- Closes the back of a ceiling speaker's sound box. Datum: speaker axis and the rim's seat.
- Passes a 243 mm ceiling hole; at most 75 mm deep.
- Rim screws: eight, 3.5 mm, 108.5 mm out along the axes at 0, 90, 180 and 270°, 27 mm to either side.
- Clamp towers on those axes: 22 mm wide, starting 105.8 mm out. Folded clamp arms reach in to 101.4 mm, from 20 mm above the seat.
- Inside: a transformer reaches 102 mm out at 225°; it is the tallest part, and stands 48 mm above the seat. A crossover board reaches 105.6 mm out at 315°, 21 mm above the seat. Felt, 6 mm thick, is glued to the can's back.
- Wiring cup at 45°, 65 mm out: opening 36 (radial) × 56 mm, corners 8 mm; 3.5 mm screws 23.5 mm from its centre radially and 35.5 mm tangentially, both ways.
- Safety bracket at 180°, 66 mm out: four 3 mm rivets, 40 mm apart tangentially, 12 mm radially; pulled with 125 N.
- Must be airtight at the rim and not burn. A foam gasket, 5 mm wide and squeezed to 1 mm, runs under the rim, inside the screws and the towers.
- 30,000 a year.

A round can wide enough for the transformer would run into the folded clamp arms. A square one with the same flats and corner radii would reach 126 mm out at its foot, too wide for the hole. So the plan is a 209 mm circle at the back, cut by four flats 90.5 mm from the axis. The transformer fits on a diagonal, and the arms lie along the flats.

Drawn steel DC01, 0.8 mm thick, does not burn and suits this volume. Drawing asks for the 5° walls, the 18 mm plan corners and the 10 mm back edge. The can is 61 mm deep, which clears the tallest part.

The rim is trimmed to 238 mm, 2.5 mm inside the ceiling hole all round, and notched 24 mm wide at each tower. Its sixteen round holes and the cup's opening are pierced after drawing, so that they stay true. Powder coat protects the steel.

CAD program (FreeCAD, mm):

```python
"""Back can. The rim's seat lies at z = 22, and the can's back at z = 83."""

import math
import FreeCAD as App
import Part
from FreeCAD import Vector

WALL = 2.5
PLATE_Z = 18.5
PLATE_BACK = PLATE_Z + WALL
SCREW_HOLE = 4.2
GASKET_GAP = 1
CLAMPS = 4
CAN_T, CAN_Z, CAN_R, CAN_FLAT, CAN_DRAFT = 0.8, 83, 104.5, 90.5, 5
CAN_CORNER, CAN_EDGE, CAN_ROOT = 18, 10, 3.2
CAN_RIM_R, CAN_SEAT, NOTCH_X, NOTCH_W = 119, PLATE_BACK + GASKET_GAP, 105, 24
CAN_SCREW = (108.5, 27)
CUP_ANGLE = 45
CUP_R = 65
CUP_L = 36
CUP_W = 56
CUP_CORNER = 8
CUP_SCREW_Y = 35.5
COVER_SCREW_X = 23.5
TAB_ANGLE = 180
TAB_R = 66
RIVET_HOLE = 3.2
TAB_RIVETS = [(x, y) for x in (-20, 20) for y in (-6, 6)]

# reach of the bent wall's section into the back and the flange, from the can's plan
BAND_IN, BAND_OUT = -14, 10

X, Z = Vector(1, 0, 0), Vector(0, 0, 1)


def slope(degrees):
    return math.tan(math.radians(degrees))


def shift(x, y, z=0):
    return App.Placement(Vector(x, y, z), App.Rotation())


def turn(angle):
    return App.Placement(Vector(0, 0, 0), App.Rotation(Z, angle))


def station(angle, r, z=0):
    """A place on the housing, with x pointing away from the axis."""
    return turn(angle) * shift(r, 0, z)


def placed(shape, place):
    shape = shape.copy()
    shape.Placement = place
    return shape


CAN_SCREWS = [station(360 / CLAMPS * k, CAN_SCREW[0]) * shift(0, side * CAN_SCREW[1])
              for k in range(CLAMPS) for side in (-1, 1)]
CUP = station(CUP_ANGLE, CUP_R)
TAB = station(TAB_ANGLE, TAB_R) * turn(90)
CUP_SCREWS = [(0, -CUP_SCREW_Y), (0, CUP_SCREW_Y)]
COVER_SCREWS = [(-COVER_SCREW_X, 0), (COVER_SCREW_X, 0)]


def rounded(shape, radius):
    """The shape with its upright edges rounded."""
    upright = [e for e in shape.Edges
               if abs(e.Vertexes[0].Z - e.Vertexes[-1].Z) > 1e-3]
    return shape.makeFillet(radius, upright)


def can_outline(grow, z):
    """A sheet at z in the can's plan, grown from its size at the back."""
    half = CAN_FLAT + grow
    disc = Part.makeCylinder(CAN_R + grow, CAN_T, Vector(0, 0, z))
    square = Part.makeBox(2 * half, 2 * half, CAN_T, Vector(-half, -half, z))
    return rounded(disc.common(square), CAN_CORNER + grow)


def can_skin(inset):
    """Section of the drawn shape's outer face, or inset from it; x is measured from the plan."""
    root = CAN_SEAT + CAN_T - inset
    back = CAN_Z - inset
    edge_r, root_r = CAN_EDGE - inset, CAN_ROOT + inset
    draft = math.radians(CAN_DRAFT)
    half_bend = (90 - CAN_DRAFT) / 2
    down = Vector(math.sin(draft), 0, -math.cos(draft))
    middle = Vector(math.sin(math.radians(half_bend)), 0, math.cos(math.radians(half_bend)))

    top = Vector((CAN_Z - back) * slope(CAN_DRAFT) - inset, 0, back)
    foot = Vector((CAN_Z - root) * slope(CAN_DRAFT) - inset, 0, root)
    a = top - X * (edge_r * slope(half_bend))
    b = top + down * (edge_r * slope(half_bend))
    c = foot - down * (root_r * slope(half_bend))
    d = foot + X * (root_r * slope(half_bend))
    return [
        Part.LineSegment(Vector(BAND_IN, 0, back), a).toShape(),
        Part.Arc(a, a - Z * edge_r + middle * edge_r, b).toShape(),
        Part.LineSegment(b, c).toShape(),
        Part.Arc(c, d + Z * root_r - middle * root_r, d).toShape(),
        Part.LineSegment(d, Vector(BAND_OUT, 0, root)).toShape(),
    ]


def can_wall():
    """The bent wall, in pieces that follow the flats, corners and rounds of the plan."""
    outer_end = Part.LineSegment(Vector(BAND_OUT, 0, CAN_SEAT + CAN_T),
                                 Vector(BAND_OUT, 0, CAN_SEAT)).toShape()
    inner_end = Part.LineSegment(Vector(BAND_IN, 0, CAN_Z - CAN_T),
                                 Vector(BAND_IN, 0, CAN_Z)).toShape()
    section = Part.Face(Part.Wire(
        can_skin(0) + [outer_end] + can_skin(CAN_T)[::-1] + [inner_end]))

    # centre of a corner, and the angle it turns through
    cx = CAN_FLAT - CAN_CORNER
    cy = math.sqrt((CAN_R - CAN_CORNER) ** 2 - cx ** 2)
    angle = math.degrees(math.atan2(cy, cx))

    low = section.translated(Vector(CAN_FLAT, -cy, 0))
    high = section.translated(Vector(CAN_FLAT, cy, 0))
    side = section.translated(Vector(CAN_R, 0, 0)).rotated(Vector(0, 0, 0), Z, angle)
    quarter = [
        low.extrude(Vector(0, 2 * cy, 0)),
        low.revolve(Vector(cx, -cy, 0), Vector(0, 0, -1), angle),
        high.revolve(Vector(cx, cy, 0), Z, angle),
        side.revolve(Vector(0, 0, 0), Z, 90 - 2 * angle),
    ]
    return [piece.rotated(Vector(0, 0, 0), Z, 90 * k) for k in range(4) for piece in quarter]


def can_holes():
    """Place and diameter of each round hole in the can."""
    return ([(shift(0, 0, CAN_SEAT) * place, SCREW_HOLE) for place in CAN_SCREWS]
            + [(CUP * shift(x, y, CAN_Z), SCREW_HOLE) for x, y in CUP_SCREWS + COVER_SCREWS]
            + [(TAB * shift(x, y, CAN_Z), RIVET_HOLE) for x, y in TAB_RIVETS])


back = can_outline(BAND_IN + 3, CAN_Z - CAN_T)
flange = Part.makeCylinder(CAN_RIM_R, CAN_T, Vector(0, 0, CAN_SEAT))
flange = flange.cut(can_outline(BAND_OUT - 1, CAN_SEAT))
can = back.multiFuse([flange] + can_wall()).removeSplitter()

# notched at the towers, and open over the wiring cup
notch = rounded(
    Part.makeBox(NOTCH_W, NOTCH_W, CAN_Z + 1, Vector(0, -NOTCH_W / 2, 0)), 2)
cutters = [placed(notch, station(360 / CLAMPS * k, NOTCH_X)) for k in range(CLAMPS)]
opening = rounded(
    Part.makeBox(CUP_L, CUP_W, CAN_Z + 1, Vector(-CUP_L / 2, -CUP_W / 2, 0)), CUP_CORNER)
cutters.append(placed(opening, CUP))

for place, d in can_holes():
    cutters.append(placed(Part.makeCylinder(d / 2, 4, Vector(0, 0, -2)), place))

for cutter in cutters:
    can = can.cut(cutter)

result = can
Part.show(result)
```
